This is the foot of a bench-top robot arm. It bolts to the bench, carries the first joint and takes in the supply cable. Heights are from the bench face.
- Bench: four M6 bolts at 45° to the cable's direction and two 5 mm dowels at 90° to it, all on a 110 mm circle. Stay within a 150 mm circle.
- Joint: its face seats at 85.85 mm. Its spigot is Ø81.96 x 7.4 mm, with twelve radial M2.5 threads 3.3 mm above that face and, midway between two, a 3 mm clocking pin on the cable side. A Ø17 hub hangs 4.5 mm below the face.
- A seal ring of 87 mm bore goes round the connection. The turning Ø90 housing starts at 93.85 mm.
- Cable: from the side, through an M20x1.5 gland.
- Inside: an M4 earth screw, with a serrated washer between its cable ring and the base, and an M3 post for tying wires. A 101 x 2 mm cover with six M3 screws on a 93 mm circle closes the underside.
- Load: 122 Nm of tilt or twist when the brake catches the arm.
- Splashes; 3,000 a year.

Apart from bolt pockets and holes everything here is round, so I turn the base from a 6061 billet, mill the pockets, tumble their edges and anodise it.

A Ø128 foot surrounds the 110 mm bolt circle and tapers to the joint's Ø90. An 86 mm bore leaves room for the cable and its plug, under an 8 mm deck that seats the joint and takes the earth and post threads. A 40 mm hole passes hub and wires. The earth screw's serrated washer bites through the anodising to bare metal.

Above the deck a skirt, Ø87 outside and Ø82 inside, takes the spigot. It ends at 93.55 mm, 0.3 mm short of the turning housing. Its screw holes are countersunk so that the seal ring can lie over them. 122 Nm gives about 11 MPa at that row of holes.

Each bolt stands in a pocket 17 mm wide that flares outward for the key, on a pad 21 mm high. The gland gets a flat seat of 32 mm.

The model, in build123d:

```python
"""Base."""

import math
from dataclasses import dataclass
from build123d import *

SHOULDER_HEIGHT = 151.85
LEAD_IN = 0.4
EDGE_BREAK = 0.4  # on turned edges that a hand meets
CLEAR = {2: 2.2, 2.5: 2.9, 3: 3.4, 6: 6.6}
BAND_WALL, SLIDE_WALL, SKIRT_WALL, LEDGE = 1, 0.5, 2.5, 1.5
LAND = 1
RING_LAND = 2
SEAM_GAP = 0.3
SEAM_THREAD = 2.5
SEAM_SCREW_AT = 3.3
SUNK_HEAD, SUNK_RIM, HEAD_SINK = {2.5: 4.7, 3: 5.5}, 0.4, 0.15  # ISO 14581
COUNTERSINK = {d: round(head + 2 * (SUNK_RIM + HEAD_SINK), 1) for d, head in SUNK_HEAD.items()}
CLOCK_SLOT = 3.1
CLOCK_SLOT_FLOOR = 1
WEB = 6
BEARING_WIDTH, BEARING_SECTION, PRELOAD_GAP = 5, 9, 0.8
SEAL_PLATE = 4.5
PLATE = 4
PLATE_SPIGOT = 2.5
PIN_LENGTH = 6.8
PIN_SINK = 1.7
SPRING_FITTED = 10
STAR = 1.5
SPACER = 1
CLUTCH_PLATE = 0.8
LINING = 0.5
SHIM = 0.3
CLUTCH_ROOM = 8.2
CLUTCH_FLAT = 0.8
ENCODER_RING = 4
RING_GAP = 0.9
HOLDER = 8
HOLDER_FOOT = 1.4
HOLDER_WALL = 1.5
HOLDER_EAR = 4.6
TIE_POST = 5
BOARD_POST = 18
BOARD = 1.6
PLUNGER = 2


@dataclass(frozen=True)
class Size:
    """A joint size. Its frame: origin where barrel and neck cross, +Z toward the cap, +X along the neck."""
    name: str
    dia: float
    out: float  # to the face of the output flange
    neck: float  # to the shoulder of the side port
    band: float
    blend: float
    rib_sink: float  # the side port's ribs, below its shoulder
    rim: float  # the slanted rim, on the axis
    top: float
    post_radius: float
    cap_post: float
    seam_screws: int
    gear: int  # trade size: the pitch diameter in tenths of an inch
    gear_dia: float
    gear_length: float
    gear_circle: float
    gear_screws: int
    spline_dia: float
    spline_width: float
    spline_circle: float
    screw: float
    screw_length: float
    flange: float
    flange_hub: float  # round the wire tube, above the flange's face
    stator_dia: float
    rotor_dia: float
    stack: float
    winding: float
    journal: float
    spokes: int  # of the brake star
    spoke_root: float
    star_hub: float
    disc: tuple  # the clutch's disc springs: diameter, thickness, free and fitted height, newtons
    motor_ring: float
    output_ring: float
    wire_way: float
    guard_wall: float  # between the brake star and the wires
    bundle: float  # the bus in the hollow shaft, as its bush grips it
    fuse: float  # amps, ahead of J2
    plugs: tuple  # family and pins of J1 (from the neck), J2 (from the hollow shaft) and J3 (motor)
    sockets: tuple  # their x, y and turn

    r = property(lambda s: s.dia / 2)
    skirt = property(lambda s: s.band - LAND - SEAM_GAP)
    ring_width = property(lambda s: s.skirt + RING_LAND)
    skirt_dia = property(lambda s: s.dia - 2 * (BAND_WALL + SLIDE_WALL))
    socket_dia = property(lambda s: s.skirt_dia - 2 * SKIRT_WALL)
    throat_dia = property(lambda s: s.socket_dia - 2 * LEDGE)
    pitch_dia = property(lambda s: round(s.gear * 2.54, 1))
    race_dia = property(lambda s: s.spline_dia + 3)
    bearing = property(lambda s: {15: "6802", 17: "6803"}[s.journal])
    bearing_dia = property(lambda s: s.journal + BEARING_SECTION)
    groove_dia = property(lambda s: {15: 14.3, 17: 16.2}[s.journal])  # DIN 471
    shim_dia = property(lambda s: {15: 21, 17: 24}[s.journal])  # DIN 988
    clutch_dia = property(lambda s: s.journal + 5)
    clutch_flats = property(lambda s: s.journal - 2 * CLUTCH_FLAT)
    cam_bore = property(lambda s: s.journal + 1)
    seal_land = property(lambda s: s.journal + 3)
    output_land = property(lambda s: s.spline_dia + 5)
    shaft_dia = property(lambda s: s.journal + 2)
    tube_dia = property(lambda s: s.journal - 5)
    tube_bore = property(lambda s: s.journal - 8)
    tube_seat = property(lambda s: s.tube_dia + 0.5)
    tube_flats = property(lambda s: s.tube_dia + 1.2)
    tube_head = property(lambda s: s.tube_dia + 3)
    hub_dia = property(lambda s: s.tube_dia + 5)
    steady = property(lambda s: {10: "6700", 12: "6701"}[s.tube_dia])  # the bearing at the wire tube's encoder end
    steady_dia = property(lambda s: {10: 15, 12: 18}[s.tube_dia])
    holder_dia = property(lambda s: s.steady_dia + 2 * HOLDER_WALL)
    ear_span = property(lambda s: s.holder_dia + 1 + HOLDER_EAR)
    recess_dia = property(lambda s: s.stator_dia + 2)
    pilot_dia = property(lambda s: s.stator_dia - 1.5)
    plate_dia = property(lambda s: 2 * s.post_radius + 6.6)
    board_dia = property(lambda s: 2 * s.post_radius + 7.8)
    pin_radius = property(lambda s: s.stator_dia / 2 + 3.5)
    guard_dia = property(lambda s: 2 * s.pin_radius - PLUNGER - 0.2)
    way_floor = property(lambda s: s.guard_dia / 2 + s.guard_wall)
    way_radius = property(lambda s: s.way_floor + s.wire_way / 2)
    tie_radius = property(lambda s: s.way_floor - TIE_POST / 2 - 0.3)
    z_end = property(lambda s: s.band - LAND - s.out)
    z_hub = property(lambda s: -s.out - s.flange_hub)
    z_spline = property(lambda s: s.flange - s.out)
    z_floor = property(lambda s: s.z_spline - BEARING_WIDTH - PRELOAD_GAP)  # of the front bearing's seat
    z_cam = property(lambda s: s.z_spline + s.spline_width + 3)
    z_web = property(lambda s: s.z_spline + s.gear_length)
    z_gear_screw = property(lambda s: s.z_web + WEB - s.screw_length)
    z_stack = property(lambda s: s.z_web + SEAL_PLATE + 1 + s.winding)
    z_stack_top = property(lambda s: s.z_stack + s.stack)
    z_bearing = property(lambda s: s.z_stack_top + s.winding + 1)
    z_sleeve = property(lambda s: s.z_bearing + PLATE_SPIGOT)
    z_plate = property(lambda s: s.z_sleeve + PLATE)
    z_pin = property(lambda s: s.z_plate - PIN_SINK)
    z_spring = property(lambda s: s.z_pin - PIN_LENGTH - SPRING_FITTED)
    z_spacer = property(lambda s: s.z_bearing + BEARING_WIDTH)
    z_flats = property(lambda s: s.z_spacer + SPACER / 2)
    z_star = property(lambda s: s.z_spacer + SPACER + CLUTCH_PLATE + LINING)
    z_discs = property(lambda s: s.z_star + STAR + LINING + CLUTCH_PLATE)
    z_circlip = property(lambda s: s.z_discs + 2 * s.disc[3] + SHIM)
    z_motor_ring = property(lambda s: s.z_spacer + CLUTCH_ROOM)
    z_output_ring = property(lambda s: s.z_motor_ring + ENCODER_RING + RING_GAP)
    z_board = property(lambda s: s.z_plate + BOARD_POST)
    z_steady = property(lambda s: s.z_board + BOARD + HOLDER_FOOT)
    z_lid = property(lambda s: s.z_board + BOARD + HOLDER)
    z_cap_seat = property(lambda s: s.z_board + BOARD + s.cap_post)


LARGE = Size("Large", dia=90, out=66, neck=54, band=9, blend=8, rim=41, top=58, post_radius=38,
             rib_sink=5.5, cap_post=17, seam_screws=12, gear=17, gear_dia=80, gear_length=26.5, gear_circle=74, gear_screws=12,
             spline_dia=60, spline_width=6.5, spline_circle=54, screw=3, screw_length=25, flange=12, flange_hub=4.5,
             stator_dia=60, rotor_dia=36, stack=18, winding=4, journal=17, motor_ring=44, output_ring=28,
             spokes=3, spoke_root=7, star_hub=24, disc=(29, 0.5, 1.2, 0.65, 152),
             wire_way=8, guard_wall=2.8, bundle=3, fuse=0, plugs=(("XH", 8), ("XH", 8), ("VH", 3)), sockets=((24, -12, 90), (11, 14.5, 0), (-1, -27, 0)))
FOOT_DIA, FOOT_HIGH, BASE_WAIST, BASE_HIGH = 128, 18, 78, SHOULDER_HEIGHT - LARGE.out
BOLT_CIRCLE, BOLT_PAD, SCALLOP_RADIUS, SCALLOP_FLARE = 110, 21, 8.5, 38
FOOT_PIN, FOOT_PIN_DEPTH = 5, 8
BASE_BORE = 86
BASE_DECK = 8
BASE_HOLE = 40
EARTH_RADIUS = 30
COVER_DIA = 101
COVER_RECESS = 2.5
COVER_CIRCLE = 93
COVER_SCREWS = 6
GLAND = 20
GLAND_HEIGHT = 21
GLAND_SEAT = 54
GLAND_RECESS = 32
BASE_POST_RADIUS = 25
UP = (Align.CENTER, Align.CENTER, Align.MIN)
DOWN = (Align.CENTER, Align.CENTER, Align.MAX)


def polar(radius, angle, z=0.0):
    return (radius * math.cos(math.radians(angle)), radius * math.sin(math.radians(angle)), z)


def pattern(circle, count, z=0.0, half_step=False):
    """Evenly spaced points on a bolt circle."""
    return [polar(circle / 2, (k + half_step / 2) * 360 / count, z) for k in range(count)]


def radial(radius, angle, z):
    """A place on a cylinder, with +Z pointing outward."""
    return Plane(polar(radius, angle, z), x_dir=(0, 0, 1), z_dir=polar(1, angle)).location


def seam_screw_places(s, radius):
    return [radial(radius, (k + 0.5) * 360 / s.seam_screws, SEAM_SCREW_AT) for k in range(s.seam_screws)]


def half_section(outside, inside=None):
    """Half section of a round piece. Both lists rise in z: (diameter, z), then a chamfer, or a radius with a minus sign."""
    inside = inside or [(0, outside[0][1]), (0, outside[-1][1])]
    corners = [*outside, *inside[::-1]]
    with BuildSketch(Plane.XZ) as section:
        Polygon(*[(c[0] / 2, c[1]) for c in corners], align=None)
        for d, z, size in (c for c in corners if len(c) == 3):
            corner = section.vertices().sort_by_distance((d / 2, z, 0))[0]
            chamfer(corner, size) if size > 0 else fillet(corner, -size)
    return section.sketch


def holes(places, dia, depth):
    """Holes from each place along its +Z, or against it if the depth is negative."""
    with Locations(*places):
        Cylinder(dia / 2, abs(depth), align=UP if depth > 0 else DOWN, mode=Mode.SUBTRACT)


def countersinks(places, dia):
    with Locations(*places), Locations((0, 0, 1)):  # the countersink runs out 1 above the face
        Cone(1, dia / 2 + 1, dia / 2, align=DOWN, mode=Mode.SUBTRACT)


def sunk_holes(places, depth, d=3):
    """Countersunk clearance holes, against each place's +Z."""
    holes(places, CLEAR[d], -depth)
    countersinks(places, COUNTERSINK[d])


def skirt_holes(s, seam):
    """Screw holes and the clocking slot of a skirt. A seam's +Z points out of the skirt, its +X at the slot."""
    sunk_holes([seam.location * p for p in seam_screw_places(s, s.skirt_dia / 2)], SKIRT_WALL + 0.5, SEAM_THREAD)
    with Locations(seam.location * Pos(s.socket_dia / 2 + SKIRT_WALL / 2, 0, CLOCK_SLOT_FLOOR)):
        Box(2 * SKIRT_WALL, CLOCK_SLOT, s.skirt, align=UP, mode=Mode.SUBTRACT)


BASE_SEAM = Plane((0, 0, BASE_HIGH), x_dir=(0, 1, 0), z_dir=(0, 0, 1))
GLAND_PLACE = radial(GLAND_SEAT, 90, GLAND_HEIGHT)
EARTH_AT = polar(EARTH_RADIUS, 200, BASE_HIGH - BASE_DECK)
BASE_POST_AT = (0, -BASE_POST_RADIUS, BASE_HIGH - BASE_DECK)
BOLT_ANGLES = (45, 135, 225, 315)


def base_profile():
    s, deck = LARGE, BASE_HIGH - BASE_DECK
    return ([(FOOT_DIA, 0, 0.8), (FOOT_DIA, FOOT_HIGH, -8), (s.dia, BASE_WAIST, -20), (s.dia, BASE_HIGH, EDGE_BREAK), (s.skirt_dia, BASE_HIGH), (s.skirt_dia, BASE_HIGH + s.skirt)],
            [(COVER_DIA + 1, 0, EDGE_BREAK), (COVER_DIA + 1, COVER_RECESS), (BASE_BORE, COVER_RECESS), (BASE_BORE, deck, -3), (BASE_HOLE, deck, 1), (BASE_HOLE, BASE_HIGH),
             (s.socket_dia, BASE_HIGH), (s.socket_dia, BASE_HIGH + s.skirt, LEAD_IN)])


def scallop_outline(angle):
    """The flared pocket over a bolt: mouth, round end about the bolt, mouth."""
    bolt = Vector(polar(BOLT_CIRCLE / 2, angle))
    left, right = (bolt + Vector(polar(SCALLOP_RADIUS, angle + side * (90 + SCALLOP_FLARE))) for side in (1, -1))
    return [left + Vector(polar(32, angle + SCALLOP_FLARE)), left, bolt - Vector(polar(SCALLOP_RADIUS, angle)), right, right + Vector(polar(32, angle - SCALLOP_FLARE))]


with BuildPart() as base:
    revolve(half_section(*base_profile()))
    for angle in BOLT_ANGLES:
        a, b, c, d, e = scallop_outline(angle)
        with BuildSketch(Plane.XY.offset(BOLT_PAD)):
            with BuildLine():
                ThreePointArc(b, c, d)
                Polyline(d, e, a, b)
            make_face()
        extrude(amount=BASE_HIGH, dir=(0, 0, 1), mode=Mode.SUBTRACT)
    holes([polar(BOLT_CIRCLE / 2, angle) for angle in BOLT_ANGLES], CLEAR[6], BOLT_PAD)
    holes(pattern(BOLT_CIRCLE, 2), FOOT_PIN, FOOT_PIN_DEPTH)
    holes(pattern(COVER_CIRCLE, COVER_SCREWS, COVER_RECESS), 3, 7.5)
    holes(pattern(COVER_CIRCLE, COVER_SCREWS, COVER_RECESS), 2.5, 9)
    holes([EARTH_AT], 4, BASE_DECK)
    holes([BASE_POST_AT], 3, BASE_DECK)
    holes([GLAND_PLACE], GLAND_RECESS, 12)
    holes([GLAND_PLACE], GLAND, -14)
    skirt_holes(LARGE, BASE_SEAM)

result = base.part
```
